An applicator is snapped by hand into the nose of a treatment head, and all source positions are measured from where it sits. Design that seat.

Datum: the chassis's top face under the middle of the hub's collar, x to the nose. The hub is 10 mm across with a 14 x 3 mm collar; its axis runs along x, 42 mm up. It should click past two M5 x 12 ball plungers with about 10 N.

You stand on the chassis: M3 screws from below at (-1.5, ±7.5) and 2 mm dowels, 3 mm proud, at (-7, ±8.5). A cover lies between, its top at 22 mm; behind x = -17.4 it slopes up to 32 mm. Its window is 14 x 25 mm, centred at x = -3.5, with a rim 2 mm high and 1.5 mm wide. Don't touch the cover. A 4 mm sensor rod rises at x = -6 to just under the hub. The nose ends at x = 19.5. Water hoses pass round the seat. Gloves, drips, disinfectant; 40 a year.

The hub is snapped in by hand, so I want a slippery material that holds its size and stands disinfectant. Acetal, milled from a block, does that as long as it is wiped with alcohol or quaternary ammonium. Bleach and peracetic acid attack it, so the cleaning instructions must rule them out.

A 13 x 24 mm foot goes down through the window with 0.5 mm of air all round and stands on the chassis, on both dowels, so a knock on the cover doesn't shift the zero. The body stays 0.3 mm above the cover. A moat 2.2 mm deep in its underside straddles the window's rim, so drips have to climb to get in there.

The groove is 10.2 mm wide, open at the top and flared there. A 3.1 mm slot takes the collar and fixes the hub lengthwise within 0.1 mm. The plungers sit 2.2 mm above the hub's axis, so they press it down once it is home.

A 5 mm bore slips over the sensor rod, so the nest comes off without a lead. It opens in the groove's floor, though, and without a seal drips would run down the 0.5 mm gap round the rod to the chassis, and under the foot into the head. So the bore is 5.6 mm wide for the first 2.5 mm below the groove's floor, and a 4 x 1 mm O-ring of EPDM is pushed down round the rod once the nest is on. The 0.8 mm left for it squeezes it by a fifth. That takes a rod within 0.1 mm of the bore's middle, so I ask the head's designer to have the rod fixed in the chassis with nest and ring on it as the jig. About a millimetre of wet can stand on the ring, and must be dabbed out when the nest is wiped. The body is an oval dome, 34 mm along x, with a curved guard that leads the hoses round.

CAD program (CadQuery, mm):

```python
"""Applicator nest. It is the zero of every dwell position, so its foot stands on the chassis, on two dowels, and it clears the cover. It slips over its sensor, which stays in the chassis. z = 0 lies 2 mm under the chassis's top face."""

import math
import cadquery as cq

PITCH = {2.5: 0.45, 3: 0.5, 4: 0.7, 5: 0.8, 6: 1, 8: 1.25, 10: 1.5, 12: 1.75}


def tan(degrees):
    return math.tan(math.radians(degrees))


HEAD_STEP = 24
CHASSIS_Z = 2
NEST_Z = 44
NEST_TOP = 53
NEST_THREAD = 8
NEST_OVALS, GUARD_H, GUARD_ROOT, MOAT = ((26, 17), (21, 15)), 14, 2.8, (4.2, 2.2)
SEAT_D, SEAT_COLLAR_D, SEAT_COLLAR_T = 10.2, 14.4, 3.1  # for a 10 mm hub with a 14 x 3 collar
PLUNGER_X = 6
PLUNGER_UP = 2.2
PLUNGER_L = 12
PLUNGER_WAY = 5.5
BARREL_AT = -PLUNGER_X
BARREL_WAY = 5
RING_WAY, RING_DEEP = 5.6, 2.5  # for a 4 x 1 O-ring round the sensor; the depth is from the groove's floor
FIXED_NEST_X = 302
DOWEL_SLIP = 2.02
DOWEL_DEEP = 4.5
FOOT_X, FOOT_SIZE = FIXED_NEST_X - 3.5, (13, 24)
FOOT_SCREWS, FOOT_DOWELS = [(FOOT_X + 2, y) for y in (-7.5, 7.5)], [(FOOT_X - 3.5, y) for y in (-8.5, 8.5)]


def turned(*profile):
    """A solid of revolution about z, from (radius, z) corners."""
    return cq.Workplane("XZ").polyline(profile).close().revolve(360, (0, 0), (0, 1))


def drilled(d, deep):
    """A blind hole up from z = 0, with the drill's point."""
    return turned((0, 0), (d / 2, 0), (d / 2, deep), (0, deep + d / 2 / tan(59)))


def tapped(d, deep):
    """A blind coarse thread up from z = 0, drilled three pitches deeper."""
    core, floor = round(d - PITCH[d] + 0.001, 1) / 2, deep + 3 * PITCH[d]
    return turned((0, 0), (d / 2, 0), (d / 2, deep), (core, deep), (core, floor), (0, floor + core / tan(59)))


def arc_slot(radius, middle, half, wide):
    """The outline of a slot round the origin, half degrees to each side of its middle."""

    def polar(r, angle):
        return r * math.cos(math.radians(angle)), r * math.sin(math.radians(angle))

    def cap(angle, way):
        x, y = polar(radius, angle)
        dx, dy = polar(wide / 2, angle + way * 90)
        return x + dx, y + dy

    inner, outer = radius - wide / 2, radius + wide / 2
    start, end = middle - half, middle + half
    return (
        cq.Workplane("XY")
        .moveTo(*polar(outer, start))
        .threePointArc(polar(outer, middle), polar(outer, end))
        .threePointArc(cap(end, 1), polar(inner, end))
        .threePointArc(polar(inner, middle), polar(inner, start))
        .threePointArc(cap(start, -1), polar(outer, start))
        .close()
        .val()
    )


def foot_block(by, z, height):
    return (
        cq.Workplane("XY")
        .box(FOOT_SIZE[0] + 2 * by, FOOT_SIZE[1] + 2 * by, height, centered=(True, True, False))
        .edges("|Z")
        .fillet(2 + by)
        .translate((FOOT_X - FIXED_NEST_X, 0, z))
    )


def hub_seat(long):
    """An open groove for a catheter's hub, with a slot for its collar. The hub passes two ball plungers with about 10 N, and they then bear on it above its axis; a sensor sees that it is down."""
    r = SEAT_D / 2
    plungers = [(x, NEST_Z + PLUNGER_UP) for x in (-PLUNGER_X, PLUNGER_X)]
    hub = cq.Workplane("YZ", origin=(0, 0, NEST_Z)).circle(r).extrude(long / 2, both=True)
    collar = cq.Workplane("YZ", origin=(0, 0, NEST_Z)).circle(SEAT_COLLAR_D / 2).extrude(SEAT_COLLAR_T / 2, both=True)
    groove = (
        cq.Workplane("YZ")
        .polyline([(-r, NEST_Z), (r, NEST_Z), (r, NEST_TOP - 3), (r + 2, NEST_TOP + 1), (-r - 2, NEST_TOP + 1), (-r, NEST_TOP - 3)])
        .close()
        .extrude(long / 2, both=True)
    )
    collar_slot = (
        cq.Workplane("XY", origin=(0, 0, NEST_Z))
        .box(SEAT_COLLAR_T, SEAT_COLLAR_D, NEST_TOP - NEST_Z + 1, centered=(True, True, False))
    )
    threads = cq.Workplane("XZ", origin=(0, r - 1, 0)).pushPoints(plungers).circle(2.5).extrude(-(PLUNGER_L + 1))  # M5
    ways = cq.Workplane("XZ", origin=(0, r + PLUNGER_L, 0)).pushPoints(plungers).circle(PLUNGER_WAY / 2).extrude(-(40 - PLUNGER_L))
    return hub.union(collar).union(groove).union(collar_slot).union(threads).union(ways)


FIXED_NEST_LOW = HEAD_STEP + 0.3

low = FIXED_NEST_LOW

# straight-sided as high as the guard that leads the water hoses round
outline = (
    cq.Sketch()
    .ellipse(*NEST_OVALS[0], angle=-90)
    .face(arc_slot(13, 130, 85, 5).moved(cq.Location((1, 25, 0))))
    .clean()
)
nest = (
    cq.Workplane("XY", origin=(0, 0, low))
    .placeSketch(outline)
    .extrude(GUARD_H)
    .edges("|Z")
    .filter(lambda edge: edge.Center().x < -1)
    .fillet(GUARD_ROOT)
)
upper = (
    cq.Workplane("XY", origin=(0, 0, low + GUARD_H))
    .ellipse(*NEST_OVALS[0], rotation_angle=-90)
    .workplane(offset=NEST_TOP - low - GUARD_H)
    .ellipse(*NEST_OVALS[1], rotation_angle=-90)
    .loft()
)
nest = nest.union(upper).edges(">Z").fillet(4)
nest = (
    nest.cut(foot_block(MOAT[0], low, MOAT[1]))
    .union(foot_block(0, CHASSIS_Z, low + 3 - CHASSIS_Z))
    .cut(hub_seat(60))
)

barrel = cq.Workplane("XY", origin=(BARREL_AT, 0, NEST_Z)).circle(BARREL_WAY / 2).extrude(-NEST_Z)
ring = cq.Workplane("XY", origin=(BARREL_AT, 0, NEST_Z)).circle(RING_WAY / 2).extrude(-(SEAT_D / 2 + RING_DEEP))
nest = nest.cut(barrel).cut(ring)  # the O-ring keeps drips off the chassis

for points, hole in ((FOOT_SCREWS, tapped(3, NEST_THREAD + 1)), (FOOT_DOWELS, drilled(DOWEL_SLIP, DOWEL_DEEP))):
    for x, y in points:
        nest = nest.cut(hole.translate((x - FIXED_NEST_X, y, CHASSIS_Z)))

result = nest
```
